A clamp hangs from one cross bolt at the foot of a square post, 60.3 mm wide. Two upright jack screws, one on either side, level it once and then lock it. Your part is the bracket that holds one jack screw; it is welded to the post's side.

From the post's axis, the M10 jack screw stands 53 mm out. It presses down on a plate whose top is 19 mm below the bracket's underside. The post ends 12 mm below that underside. A lock nut sits on top of the bracket, and a spanner must reach it.

If someone shoves the clamp's tips with 200 N, 434 mm below the cross bolt, one screw takes it all: about 1.6 kN upward. Two per machine, 240 a year, painted with the post.

This is a small cantilever with a thread in it, so a thick flat plate is enough: 12.7 mm S235, cut by laser. The thickness gives the M10 screw 12.7 mm of thread without a nut welded on. The thread is tapped after welding, so heat and spatter can't spoil it.

The ear reaches 38 mm out from the post. Its hole is 22.8 mm from the post's face, which leaves room for the lock nut and the weld on one side and 10 mm of steel beyond the thread on the other.

It is 44 mm wide, like the flat of the tube between its rounded corners, so its whole edge lies close for the weld. At the root, 1.6 kN x 22.8 mm on 1,183 mm³ gives about 31 MPa. The outer corners are rounded to 8 mm, because hands work near them.

The part in CadQuery (millimetres):

```python
"""Post ear: x runs out from the post's face, not from its axis; z runs up from the ear's underside."""

import cadquery as cq

T13 = 12.7
TUBE = 60.325
EAR_L = 38
EAR_W = 44
JACK_X = 53
FROM_X = (False, True, False)

ear = (
    cq.Workplane("XY")
    .box(EAR_L, EAR_W, T13, centered=FROM_X)
    .edges("|Z and >X")
    .fillet(8)
    .faces(">Z")
    .workplane(origin=(JACK_X - TUBE / 2, 0, 0))
    .hole(10)  # tapped
)

result = ear
```
